An elbow rest slides in and out on a 10 mm square stainless bar. The bar runs in an aluminium guide with an 18 mm round bore, and your part carries it at the guide's mouth. Datum: the mouth's face and the bore's axis.

A clamping knob with a 6 mm stud comes through the guide's wall 19 mm inside the mouth, 30 degrees above horizontal on the right as you look into the mouth, and must reach the bar. The bar lies with two sides level, and its edge toward the knob is bevelled square to the stud, 5.8 mm from the axis. A piston on the bar's inner end stops against your part; with its inner end 28 mm inside the mouth, the rest gets its full travel.

With the rest right out, a patient who leans on it puts 150 N on the bar 106 mm outside the mouth. The bar is moved by hand a few times a day, without lubricant, and gets wiped with disinfectant. We need 600 a year.

Dry sliding against stainless steel suggests acetal, which needs no grease and takes up little water.

The body is 18.09 mm across, a press fit in the 18 mm bore, and 28 mm long, as the piston's stop requires. A flange of 22 x 2 mm sets its depth. The square is broached to 10.2 mm; pressing the bush in closes it by about 0.1 mm, which leaves 0.1 mm of play on the bar. At the corners 1.8 mm of wall remains.

Leaning is the hard case. The 150 N gives 17.9 N m about the bush's middle. Spread over its 30 mm length and the bar's 10 mm width, the edge pressure is 6 × 17,900/(10 × 30²) = 12 MPa, plus 0.5 from the load itself. Acetal carries that.

A 6.6 mm cross hole lets the knob's stud through to press on the bar itself, and the stud keeps the piston from pushing the bush out. Turning from rod, one broach pass and one drilled hole suit 600 pieces.

The model, in build123d:

```python
"""Guide bush. z runs into the guide from the flange's outer face, 2 mm outside the mouth; -x is up."""

from build123d import *

EDGE = 0.5  # lead-in chamfer
CLEARANCE = {2: 2.4, 3: 3.4, 4: 4.5, 5: 5.5, 6: 6.6, 8: 9}  # ISO 273, medium
LOW = (Align.CENTER, Align.CENTER, Align.MIN)
GUIDE_BORE = 18
GUIDE_KNOB = 19
KNOB_TILT = 30
BUSH_L = 28
BUSH_FLANGE = 2
SLIDE = 10


def outline(*corners):
    """A face through corners (x, y) or (x, y, radius)."""
    with BuildSketch() as sketch:
        with BuildLine():
            Polyline(*[c[:2] for c in corners], close=True)
        make_face()
        for c in corners:
            if len(c) > 2:
                fillet(sketch.vertices().sort_by_distance((*c[:2], 0))[0], c[2])
    face = sketch.sketch.face()
    return face if face.normal_at().Z > 0 else -face


def chamfered(steps, edge, inside=False):
    """The (r, z) line along steps of (diameter, length), with a chamfer on every standing corner."""
    line, z, way = [], 0, -1 if inside else 1
    for i, (d, length) in enumerate(steps):
        for j, at, ahead in ((i - 1, z, 1), (i + 1, z + length, -1)):
            rise = way * (d - steps[j][0]) / 2 if 0 <= j < len(steps) else 2 * edge
            c = min(edge, rise / 2, length / 3) if rise > 0.4 else 0
            line += [(d / 2 - way * c, at), (d / 2, at + ahead * c)][::ahead] if c else [(d / 2, at)]
        z += length
    return line


def turned(steps, bores=None, edge=EDGE):
    """Half the section of a round piece along z."""
    length = sum(step[1] for step in steps)
    inner = chamfered(bores, edge, inside=True) if bores else [(0, 0), (0, length)]
    return Plane.XZ * outline(*chamfered(steps, edge), *inner[::-1])


def drilled(d, depth, *places):
    """Blind holes down the -z of each place."""
    for place in places:
        add(place * Solid.make_cylinder(d / 2, depth, Plane((0, 0, -depth))), mode=Mode.SUBTRACT)


def ahead(x, y, z, way=1):
    """A place whose z points along x (way 1) or -x (-1)."""
    return Pos(x, y, z) * Rot(0, 90 * way, 0)


BUSH_STEPS = [(GUIDE_BORE + 4, BUSH_FLANGE), (GUIDE_BORE + 0.09, BUSH_L)]
BUSH_SQUARE = SLIDE + 0.2  # as broached; pressing the bush in closes it by 0.1

with BuildPart() as bush:
    revolve(turned(BUSH_STEPS), Axis.Z)
    Box(BUSH_SQUARE, BUSH_SQUARE, BUSH_FLANGE + BUSH_L, align=LOW, mode=Mode.SUBTRACT)
    drilled(CLEARANCE[6], GUIDE_BORE, Rot(0, 0, 270 - KNOB_TILT) * ahead(GUIDE_BORE, 0, BUSH_FLANGE + GUIDE_KNOB))

result = bush.part
```
